Background: a kerosene heater's tank is filled through a neck on its deck. This part closes the neck. Heights are from the deck.

- Neck: M48 × 3 male thread from 4 to 16 mm, bore 40 mm, flat top at 16 mm.
- Seal: a flat rubber ring, 48.4 mm outside, 38 mm inside and 2 mm thick, squeezed to 1.6 mm on the neck's top. It must stay in the part when the part is taken off.
- The heater's tube hangs 37 mm above the deck and covers part of the neck. The part must unscrew fully beneath it, then slide out to the rear.
- A fuel gauge leaves a radius of 50 mm free round the neck's axis.
- Fuel leaves the tank at 2.16 L/h, and air must replace it.
- Opened and closed by hand, in gloves, with kerosene on them.
- 60,000 a year.

Height decides the shape. The part stands 21 mm above the deck when closed and rises 12 mm to leave the neck. That makes 33 mm under a tube at 37 mm.

Grip therefore comes from width: 78 mm across, with eight scoops for gloved fingers. I mould it in PA6, which stands kerosene, with a skirt about 2.2 mm thick and a cored underside.

The thread runs 9.6 mm, about three turns. Above it a 4 mm high groove of 48.4 mm diameter holds the rubber ring behind the thread's crests. Thread and groove are cut on a lathe after moulding, so the mould's core pulls straight out.

A 1.5 mm hole in the middle lets air in. At 0.6 cm³/s the air moves at only 0.34 m/s, so no suction builds up. The price is that a heater on its side leaks there.

The part in FreeCAD (millimetres):

```python
"""Fuel cap. Its lower edge is z = 0, which is 4 mm above the deck when closed."""

import math

import FreeCAD as App
import Part
from FreeCAD import Vector

FILLER_THREAD = 48
NECK_H = 16
NECK_RELIEF = 4
CAP_D, CAP_H, CAP_GAP, CAP_WALL, CAP_LOBES, CAP_VENT = 78, 16, 4, 2.2, 8, 1.5
GASKET_SET = 1.6
CAP_CEILING = NECK_H + GASKET_SET - CAP_GAP

ORIGIN = Vector(0, 0, 0)
Z_AXIS = Vector(0, 0, 1)


def turned(*profile):
    """A round body from its (radius, z) corners."""
    points = [Vector(x, 0, z) for x, z in profile]
    face = Part.Face(Part.makePolygon(points + points[:1]))
    return face.revolve(ORIGIN, Z_AXIS, 360)


def rod(d, z0, z1):
    return Part.makeCylinder(d / 2, z1 - z0, Vector(0, 0, z0))


def polar(radius, angle):
    a = math.radians(angle)
    return Vector(radius * math.cos(a), radius * math.sin(a), 0)


def edges_at(shapes, z):
    return [e for s in shapes for e in s.Edges if abs(e.CenterOfMass.z - z) < 0.001]


def drafted(inset, height, angle):
    """An outline that narrows toward the top, with a lobe on +x."""
    shrink = height * math.tan(math.radians(angle))

    def side(centre, radius, top_radius, start, sweep):
        bottom = centre + polar(radius, start)
        top = centre + polar(top_radius, start) + Vector(0, 0, height)
        return Part.makeLine(bottom, top).revolve(centre, Z_AXIS, sweep)

    # centres of the notch and of the rounded corner between it and the rim
    half = 180 / CAP_LOBES
    notch_at = CAP_D / 2 + 0.5
    corner_at = CAP_D / 2 - 3.5
    cosine = (corner_at**2 + notch_at**2 - (7.5 + 3.5) ** 2) / (2 * corner_at * notch_at)
    lobe = half - math.degrees(math.acos(cosine))
    notch = polar(notch_at, half)
    corner = polar(corner_at, lobe)
    lean = math.degrees(math.atan2(notch.y - corner.y, notch.x - corner.x))

    rim_r = CAP_D / 2 - inset
    corner_r = 3.5 - inset
    notch_r = 7.5 + inset
    one_lobe = [
        side(ORIGIN, rim_r, rim_r - shrink, -lobe, 2 * lobe),
        side(corner, corner_r, corner_r - shrink, lobe, lean - lobe),
        side(notch, notch_r, notch_r + shrink, 180 + 2 * half - lean, 2 * (lean - half)),
        side(polar(corner_at, -lobe), corner_r, corner_r - shrink, -lean, lean - lobe),
    ]
    faces = [
        face.rotated(ORIGIN, Z_AXIS, i * 360 / CAP_LOBES)
        for i in range(CAP_LOBES)
        for face in one_lobe
    ]
    ends = [
        Part.Face(Part.Wire(Part.sortEdges(edges_at(faces, z))[0])) for z in (0, height)
    ]
    return Part.makeSolid(Part.Shell(faces + ends))


threaded = True

r = FILLER_THREAD / 2
cap = drafted(0, CAP_H, 2)
cap = cap.makeFillet(1.5, edges_at([cap], CAP_H))
cap = cap.fuse(turned((12, CAP_H), (21, CAP_H), (20, CAP_H + 1), (13, CAP_H + 1)))
cap = cap.cut(drafted(CAP_WALL, CAP_CEILING, 2))
cap = cap.fuse(
    turned((r - 1.75, 0), (r + 2.2, 0), (r + 2.35, CAP_CEILING), (r - 1.9, CAP_CEILING))
)
if threaded:  # the thread is cut after moulding
    cap = cap.cut(rod(FILLER_THREAD, 0, CAP_CEILING))
    cap = cap.cut(rod(FILLER_THREAD + 0.4, CAP_CEILING - NECK_RELIEF, CAP_CEILING))

result = cap.cut(rod(CAP_VENT, CAP_CEILING, CAP_H)).removeSplitter()
Part.show(result)
```
